In each pole of a 63 A switch, one piece carries the moving contact bridge up and down. It must insulate the bridge from the drive. Two per switch, 200,000 a year.

Zero is the drive pin, 2.5 x 12 mm; it hangs on a link 1.5 mm thick and 6.5 mm wide with a round end, which reaches upwards and swings about 53° to one side and 12° to the other. The chamber is 13 mm wide in y at its mouth and narrows to 12.4 mm at its floor, and guides leave 7.2 mm in x. With contacts closed, the bridge's underside is at z=-13.9 and the chamber floor at z=-18.9; the piece dips 0.33 mm lower in passing.

The bridge is copper, 8.8 wide and 2.5 thick, with a notch from y=3.15 outwards, 7.5 mm long. A spring of 6 mm outside and 4.4 mm inside diameter, 5.5 mm long when closed, presses it down with 22 N. The piece must travel 1.2 mm on after the contacts meet. If they weld, the drive pulls with 500 N.

A closed frame hung on a clevis carries the pull in a straight line. It is moulded in glass-filled PBT, which insulates and keeps its size in damp air.

The window's floor lies at z=-15.1, 1.2 mm under the closed bridge: that is the overtravel. Its top is at z=-5.9, where a 4 mm spigot centres the spring.

A spine 3.7 mm high at one side fits the bridge's notch and keeps it from sliding out endways. Above the spine the window is full width, so the bridge goes in there and drops into place.

If the contacts weld, the bridge pulls on the lower bar. At 3.2 mm high and 7 mm long, with 500 N spread over a 10.6 mm span, it sees about 55 MPa. The bar ends at z=-18.3, which leaves 0.27 mm over the floor at the lowest point.

A 1.9 mm slot takes the link, and the top is rounded round the pin.

CAD program (CadQuery, mm):

```python
"""Slider. A closed frame under a clevis; its origin is the pin. The bridge goes in at the window's top and drops onto the spine."""

from math import cos, radians, sin, sqrt, tan
import cadquery as cq

DRAFT = 0.5
PLAY = 0.15
CRANK_R = 8.5
PAST_CENTRE = 11
LINK_L = 7.5
LINK_SLOT = 1.9
PIN_D = 2.5
SLIDER_L, SLIDER_W, SLIDER_BAR, SPINE_Y, SPINE_H, SPIGOT_D = 7, 12.1, 3.2, 3.3, 3.7, 4
STRIP_T = 2
STRIP_Z = -34
CONTACT_T = 1.2
OVERTRAVEL = 1.2
BRIDGE_W = 8.8
PIP_H = 1


def pin_height(angle):
    """Where the link holds the slider when the crank stands so far off dead centre."""
    return -CRANK_R * cos(radians(angle)) - sqrt(LINK_L**2 - (CRANK_R * sin(radians(angle))) ** 2)


PIN_Z = pin_height(PAST_CENTRE)
BRIDGE_Z = STRIP_Z + STRIP_T + 2 * CONTACT_T
WINDOW_TOP, WINDOW_FLOOR = -5.9, BRIDGE_Z - OVERTRAVEL - PIN_Z  # from the slider's eye

foot, side, spine_top = WINDOW_FLOOR - SLIDER_BAR, BRIDGE_W / 2 + PLAY, WINDOW_FLOOR + SPINE_H


def window(x, grow):
    """The window's outline at x, grown all round."""
    r = 1 + grow
    return (
        cq.Workplane("YZ", origin=(x, 0, 0))
        .moveTo(-side - grow, WINDOW_FLOOR - grow)
        .lineTo(SPINE_Y + grow, WINDOW_FLOOR - grow)
        .lineTo(SPINE_Y + grow, spine_top - grow)
        .lineTo(side + grow, spine_top - grow)
        .lineTo(side + grow, WINDOW_TOP - 1)
        .tangentArcPoint((-r, r))
        .lineTo(-side + 1, WINDOW_TOP + grow)
        .tangentArcPoint((-r, -r))
        .close()
        .val()
    )


def link_slot(x, grow):
    """The link slot's outline at x, grown all round and open past the top."""
    r = 0.4 + grow
    half, bottom = LINK_SLOT / 2 + grow, -SLIDER_L / 2 - grow
    return (
        cq.Workplane("YZ", origin=(x, 0, 0))
        .moveTo(-half, 1.5 * SLIDER_L)
        .lineTo(-half, bottom + r)
        .tangentArcPoint((r, -r))
        .lineTo(half - r, bottom)
        .tangentArcPoint((r, r))
        .lineTo(half, 1.5 * SLIDER_L)
        .close()
        .val()
    )


def flared(outline):
    """An opening that is narrowest at the middle and widens to both faces."""
    grow = SLIDER_L / 2 * tan(radians(DRAFT))
    sections = [outline(-SLIDER_L / 2, grow), outline(0, 0), outline(SLIDER_L / 2, grow)]
    return cq.Workplane(obj=cq.Solid.makeLoft(sections, True))


slider = (
    cq.Workplane("YZ")
    .polyline([
        (-SLIDER_W / 2 + 0.8, foot), (SLIDER_W / 2 - 0.8, foot), (SLIDER_W / 2, foot + 0.8),
        (SLIDER_W / 2, SLIDER_L), (-SLIDER_W / 2, SLIDER_L), (-SLIDER_W / 2, foot + 0.8),
    ])
    .close()
    .extrude(SLIDER_L / 2, both=True, taper=DRAFT)
    .cut(flared(window))
    .cut(flared(link_slot))
)

# round top of the clevis
crown = (
    cq.Workplane("XZ")
    .moveTo(-SLIDER_L / 2, 0)
    .threePointArc((0, SLIDER_L / 2), (SLIDER_L / 2, 0))
    .lineTo(SLIDER_L, 0)
    .lineTo(SLIDER_L, 2 * SLIDER_L)
    .lineTo(-SLIDER_L, 2 * SLIDER_L)
    .lineTo(-SLIDER_L, 0)
    .close()
    .extrude(SLIDER_W, both=True)
)
pin_hole = cq.Workplane("XZ").circle(PIN_D / 2).extrude(SLIDER_W, both=True)
slider = slider.cut(crown).cut(pin_hole)

spigot_h = PIP_H + 0.1
spigot = cq.Solid.makeCone(
    SPIGOT_D / 2,
    SPIGOT_D / 2 - spigot_h * tan(radians(5)),
    spigot_h,
    cq.Vector(0, 0, WINDOW_TOP + 0.1),
    cq.Vector(0, 0, -1),
)
slider = slider.union(cq.Workplane(obj=spigot))  # centres the spring

result = slider
```
